An air service unit hangs outside the rear wall of a bench-top sealer. I need something inside that wall to take its two M5 screws and stop the wall from buckling.

- Wall: 2.28 mm sheet steel with two 5.5 mm holes, 14 mm apart on a level line. Take the midpoint between them as datum.
- The unit's bracket is 3 mm thick; its screws are 12 mm long.
- Worst load: a 100 N tug on the air hose, straight back, 126 mm to one side of the datum. That is 12.6 N m.
- Free room on the inside: 34 mm up, 48 mm down, 60 mm to each side.
- Nobody can hold a nut there once the wiring is in.

Indoor use, 300 a year.

The tug tries to fold the wall about an upright line. A strip of wall 56 mm high, less one 5.5 mm hole, would see 12,600 / (50.5 x 2.28² / 6) = 288 MPa, past the sheet's yield. A 6.35 mm plate of that height sees 37 MPa. I make it 80 mm long, so the moment enters the wall well away from the bracket.

Mild steel welds to the wall, which also keeps the plate in place when the screws are out. It is laser cut with 2 mm corners, then drilled and tapped M5 in a jig, 14 mm apart. The threads replace loose nuts and give nearly eight pitches of engagement. Bracket, wall and plate add up to 11.6 mm, so a 12 mm screw uses the full thread. The plate is powder coated with the cabinet, threads masked.

The model, in build123d:

```python
"""Backing plate. Lies inside the rear wall, and is tapped for the air unit's bracket."""

from build123d import *

SIDES = (-1, 1)
SHEET_CORNER = 2
AIR_SCREW_UP = 31
AIR_SCREWS = [(s * 7, AIR_SCREW_UP) for s in SIDES]
BACKING_L, BACKING_W, BACKING_T = 80, 56, 6.35  # spreads a pull on the air hose over the rear wall
HIGH = (Align.CENTER, Align.CENTER, Align.MAX)


def bore(d, depth):
    Cylinder(d / 2, depth, align=HIGH, mode=Mode.SUBTRACT)


with BuildPart() as plate:
    with BuildSketch():
        RectangleRounded(BACKING_L, BACKING_W, SHEET_CORNER)
    extrude(amount=BACKING_T)
    with Locations(*[(x, 0, BACKING_T) for x, _ in AIR_SCREWS]):
        bore(5, BACKING_T)

result = plate.part
```
